The rearmost of three beams joining a small catamaran's hulls also carries the propulsion. It fits between two flat aluminium end plates, 833 mm apart at the beam's middle height and leaning outwards by 2° towards the top.

Measured from the boat's centreline, four 8 mm aluminium lugs join its after face at 302 and 367 mm each side, over a height of 60 mm. Each pair holds a propulsion pod pushing 200 N, 375 mm below the beam's middle. A crate's support lies flat on top and needs an M5 thread 350 mm out each side, with 250 N on it. An equipment shield needs M5 threads 200 mm out on the after face, at middle height.

If one hull hangs free, the beam sees 450 N m of bending. Salt spray; 12 a year.

Bending and twist together call for a closed section. I take 60 × 40 × 3 mm box in 6061-T6, on edge, which welds to the plates and lugs and stands salt spray.

Its section modulus is 9.1 cm³, so 450 N m gives 49 MPa, against about 110 MPa for the metal beside a weld. One pod twists its end by 200 N × 375 mm = 75 N m. That is 75,000 / (2 × 37 × 57 × 3), about 6 MPa of shear.

The 60 mm side matches the lugs, so each is welded over its full height. Both ends are sawn at 2° to lie flat on the end plates without packing.

A 3 mm wall is thin for an M5 thread, so the four places are drilled 7 mm for rivet nuts. Each hole is countersunk to 8 mm, which lets the nut's head lie flush and the crate's support sit flat.

CAD program (build123d, mm):

```python
"""Aft beam."""

import math
from build123d import *

HULL_DRAFT = 2
INNER_B = 419
SHEER_Z = 360
RIVET_NUT = (7, 8, 12, 5.5)  # hole, head, length, thread
SLOPE = math.tan(math.radians(HULL_DRAFT))
BEAM_Z = 520
BEAM_W = 40
BEAM_H = 60
BEAM_WALL = 3
END_PLATE = (110, 80, 8)
BEAM_B = INNER_B + (BEAM_Z - SHEER_Z) * SLOPE - END_PLATE[2] * math.hypot(1, SLOPE)
CRADLE_SCREW_B = 350
RIB_SCREW_B = (100, 240)
SHELTER_SCREW_B = 200


def rounded(corners, inset=0):
    """A face through corners (x, y) or (x, y, radius), drawn in by inset all round."""
    spots = [Vector(c[0], c[1]) for c in corners]
    hand = math.copysign(1, sum(a.cross(b).Z for a, b in zip(spots, spots[1:] + spots[:1])))
    stops = []
    for k, corner in enumerate(corners):
        come, go = (spots[k] - spots[k - 1]).normalized(), (spots[(k + 1) % len(spots)] - spots[k]).normalized()
        turn = math.atan2(come.cross(go).Z, come.dot(go))
        left = Vector(-(come + go).Y, (come + go).X).normalized()
        at = spots[k] + left * (hand * inset / math.cos(turn / 2))
        radius = corner[2] - inset * hand * math.copysign(1, turn) if len(corner) > 2 and corner[2] else 0
        leg = radius * math.tan(abs(turn) / 2)
        stops.append((at - come * leg, at + left * math.copysign(radius / math.cos(turn / 2) - radius, turn), at + go * leg) if radius > 0 else (at,))
    edges = []
    for here, then in zip(stops, stops[1:] + stops[:1]):
        edges += [Edge.make_three_point_arc(*here)] if len(here) > 1 else []
        edges += [Edge.make_line(here[-1], then[0])] if (here[-1] - then[0]).length > 1e-5 else []
    face = Face(Wire(edges))
    return face if face.normal_at().Z > 0 else -face


def oblong(length, width, radius=0, x=0, y=0):
    """The corners of a rectangle about (x, y)."""
    return [(x + i * length / 2, y + j * width / 2, radius) for i, j in ((-1, -1), (1, -1), (1, 1), (-1, 1))]


def across(face, half=1500):
    """A side view (x, z) drawn out across the boat."""
    return Solid.extrude(Plane.XZ.offset(-half) * face, (0, -2 * half, 0))


def sink(diameter, places, depth=400, above=None):
    """Holes down the z axis of each place; without a depth, right through."""
    above = depth if above is None and depth == 400 else above or 0
    with Locations(*[(p if isinstance(p, Location) else Pos(*p)) * Pos(0, 0, above) for p in places]):
        Cylinder(diameter / 2, depth + above, align=HANGING, mode=Mode.SUBTRACT)


HANGING = (Align.CENTER, Align.CENTER, Align.MAX)
BEAM_NUTS = {"Fore": [], "Mid": [Pos(0, k * CRADLE_SCREW_B, BEAM_H / 2) for k in (-1, 1)], "Portal": [Pos(BEAM_H / 2, k * b, 0) * Rot(0, 90, 0) for b in RIB_SCREW_B for k in (-1, 1)]}
BEAM_NUTS["Aft"] = BEAM_NUTS["Mid"] + [Pos(BEAM_W / 2, k * SHELTER_SCREW_B, 0) * Rot(0, 90, 0) for k in (-1, 1)]


def nut_seats(places):
    """Countersunk holes, in which rivet nuts lie flush."""
    hole, head = RIVET_NUT[:2]
    sink(hole, places, BEAM_WALL)
    with Locations(*places):
        Cone(hole / 2, head / 2, (head - hole) / 2, align=HANGING, mode=Mode.SUBTRACT)


which = "Aft"

lean = BEAM_H / 2 * SLOPE
with BuildPart() as beam:
    extrude(Plane.YZ * rounded([(-BEAM_B + lean, -BEAM_H / 2), (BEAM_B - lean, -BEAM_H / 2), (BEAM_B + lean, BEAM_H / 2), (-BEAM_B - lean, BEAM_H / 2)]), BEAM_W / 2, both=True)
    add(across(rounded(oblong(BEAM_W, BEAM_H), BEAM_WALL)), mode=Mode.SUBTRACT)
    if BEAM_NUTS[which]:
        nut_seats(BEAM_NUTS[which])

result = beam.part
```
